- The gripping face of a robotic fingertip. It passes touch to a pressure film beneath it.
- Datum: the fingertip's joint axis; heights run toward the tip.
- It is bonded to a metal rail 7 mm wide, whose face lies 0.6 mm in front of the axis from 8 to 44 mm up.
- Beside the rail, the metal's front edge lies 1.7, 3.0, 1.3, 1.0 and 1.6 mm behind the axis at heights of 12.5, 19, 27, 35 and 43 mm. It then runs back to 4.4 mm at 48.6 mm.
- The film on the rail is 6 mm wide, 0.25 mm thick and reaches from 12 to 43.5 mm. A socket 2.4 mm wide and 0.6 mm high stands on its tab, 2.3 mm off centre, from 9.4 to 12.4 mm, and is plugged from below.
- A fork 10.8 mm wide fills the middle up to 8.1 mm. Beside it stand the next segment's ears, rounded to 5 mm about the axis; the fingertip swings past them.
- Room: 16 mm wide, 7 mm in front of the axis, 52 mm high.
- Grip: up to 23 N, centred at 41 mm. Objects may also meet the very tip.
- Dry rooms; 1,600 a year.

A fingertip needs friction and some give, and the film needs the load spread over it. Press-moulded NBR does both.

The rubber over the film tapers from about 4 mm near the joint to about 1.1 mm at the film's end. It is thin where most grips land, so a light touch still reaches the film.

The pad's back has a groove for the 7 mm rail. Its sides reach past the rail's face to the metal edge, which locates the pad sideways and adds bonding area. Shallow recesses hold the film and its socket, and the socket's recess opens at the root so that the lead can be plugged in with the pad in place.

At the top the rubber wraps over the apex, 49.6 mm up, so a poke with the very tip also lands on rubber. At the root a cut-out leaves 0.1 mm beside the fork.

The part in FreeCAD (millimetres):

```python
"""Fingertip pad."""

import math
import FreeCAD as App
import Part
from FreeCAD import Vector

PAD_PLAY = 0.3  # room beyond the socket's upper end
FORK_HALF = 5.4
FORK_TOP = 9
SIDE_PLAY = 0.1
CORE_HALF = 3.5
FILM_W, FILM_L, FILM_T, FILM_START = 6, 31.5, 0.25, 12
FLEX_X = -2.3
TIP_SOCKET, TIP_SOCKET_Z = (3, 0.6, 2.4), 9.4  # depth, height, width; its mouth lies open at the pad's root

ear = 5
lug = (-4, 5.9)
tip_rows = ((-2, 7.4, -5.4, 8.3), (9, 7.3, -5, 8.3), (22, 7, -4.3, 7.8), (33, 6.7, -3.5, 7.2), (42, 6.2, -2.3, 6.7), (49.6, 0, 2.4, 2.4))
tip_seam = ((-1.8, 4), (1.7, 12.5), (3, 19), (1.3, 27), (1, 35), (1.6, 43), (2.6, 47), (4.4, 48.6), (8, 50.5))
skirt = ((5.2, 2.3), (11, -0.8))
tip_core = (-0.6, 8, 44)


def polar(radius, angle):
    return radius * math.cos(math.radians(angle)), radius * math.sin(math.radians(angle))


def oblong(u0, u1, v0, v1, y0, y1, radius=0):
    """A block over u0..u1 in x and v0..v1 in z, with its corners rounded along y."""
    block = Part.makeBox(u1 - u0, y1 - y0, v1 - v0, Vector(u0, y0, v0))
    if radius:
        block = block.makeFillet(radius, [e for e in block.Edges if abs(e.Curve.Direction.y) > 0.9])
    return block


def along_x(corners, x0, x1):
    """Extrudes a polygon in y, z."""
    points = [Vector(x0, y, z) for y, z in corners]
    return Part.Face(Part.makePolygon(points + points[:1])).extrude(Vector(x1 - x0, 0, 0))


def blend(rows, places, s):
    """The row at s, on curves that pass through the rows at their places and never overshoot."""
    k = min(max(sum(place <= s for place in places) - 1, 0), len(rows) - 2)
    rate = lambda i: [(b - a) / (places[i + 1] - places[i]) for a, b in zip(rows[i], rows[i + 1])]
    slope = lambda i: [2 * p * q / (p + q) if p * q > 0 else 0 for p, q in zip(rate(max(i - 1, 0)), rate(min(i, len(rows) - 2)))]
    h = places[k + 1] - places[k]
    t = (s - places[k]) / h
    return [(1 + 2 * t) * (1 - t) ** 2 * a + t * (1 - t) ** 2 * h * p + t * t * (3 - 2 * t) * b + t * t * (t - 1) * h * q
            for a, b, p, q in zip(rows[k], rows[k + 1], slope(k), slope(k + 1))]


def full_round(angle, fullness):
    """A point of the unit superellipse."""
    c, s = polar(1, angle)
    radius = (abs(c) ** fullness + abs(s) ** fullness) ** (-1 / fullness)
    return c * radius, s * radius


def loop(points):
    curve = Part.BSplineCurve()
    curve.interpolate(Points=points, PeriodicFlag=True, Parameters=[float(k) for k in range(len(points) + 1)])
    return Part.Wire([curve.toShape()])


def digit_skin(rows, fullness):
    """A segment's outer body; its last row, of no width, ends it in a dome."""
    shaft = rows[:-1]
    heights = [row[0] for row in shaft]
    sections = [blend(shaft, heights, heights[0] + (heights[-1] - heights[0]) * k / 14) for k in range(15)]
    (z0, *before), (z1, *last), (z2, *tip) = sections[-2], sections[-1], rows[-1]
    for angle in (18, 34, 48, 60, 70, 79, 86):
        shrink, rise = polar(1, angle)
        z = z1 + (z2 - z1) * rise
        sections.append([z, *(t + (b + (b - a) * (z - z1) / (z1 - z0) - t) * shrink for a, b, t in zip(before, last, tip))])
    unit = [full_round(15 * k - 90, fullness) for k in range(24)]
    wires = [loop([Vector(half * u, (front + back) / 2 + (back - front) / 2 * v, z) for u, v in unit])
             for z, half, front, back in sections]
    return Part.makeLoft(wires, True, False, False, 8)


def pad_side(seam):
    """All that lies in front of a pad's seam."""
    points = [Vector(-12, y, z) for y, z in seam]
    curve = Part.BSplineCurve()
    curve.interpolate(points)
    border = Part.makePolygon([points[-1], Vector(-12, -15, seam[-1][1]), Vector(-12, -15, 0), Vector(-12, seam[0][0], 0), points[0]])
    return Part.Face(Part.Wire([curve.toShape()] + border.Edges)).extrude(Vector(24, 0, 0))


def distal_trunk():
    """The outer body of a distal segment, metal and pad together."""
    y = lug[0]
    root = along_x([(-12, FORK_TOP), (y + 0.3, FORK_TOP), (y + 4, ear), (0, 0), *skirt, (11, -9), (-12, -9)], -12, 12)
    root = root.fuse(Part.makeCylinder(ear + 0.6, 24, Vector(-12, 0, 0), Vector(1, 0, 0))).removeSplitter()
    return digit_skin(tip_rows, 2.7).cut(root)


def distal_core():
    face, z0, z1 = tip_core
    return along_x([(face, z0), (3, z0), (3, z1 + 2), (face, z1)], -CORE_HALF, CORE_HALF)


def distal_pad_blank():
    blank = distal_trunk().common(pad_side(tip_seam))
    return blank.cut(oblong(-FORK_HALF - SIDE_PLAY, FORK_HALF + SIDE_PLAY, -5, FORK_TOP + 0.2, -12, 12, 0.6))


def make_touch_film():
    """Its tab carries the tip socket."""
    film = oblong(-FILM_W / 2, FILM_W / 2, 0, FILM_L, -FILM_T, 0, 2.5)
    tab = oblong(FLEX_X - TIP_SOCKET[2] / 2, FLEX_X + TIP_SOCKET[2] / 2, TIP_SOCKET_Z - FILM_START, FILM_W / 2, -FILM_T, 0)
    return film.fuse(tab).removeSplitter()


def tip_hollow():
    (depth, height, width), face = TIP_SOCKET, tip_core[0]
    film = make_touch_film().translated(Vector(0, face, FILM_START))
    socket = oblong(FLEX_X - width / 2, FLEX_X + width / 2, FORK_TOP - 1, TIP_SOCKET_Z + depth + PAD_PLAY,
                    face - FILM_T - height - SIDE_PLAY, face)
    return distal_core().fuse(film).fuse(socket).removeSplitter()


result = distal_pad_blank().cut(tip_hollow()).removeSplitter()
Part.show(result)
```
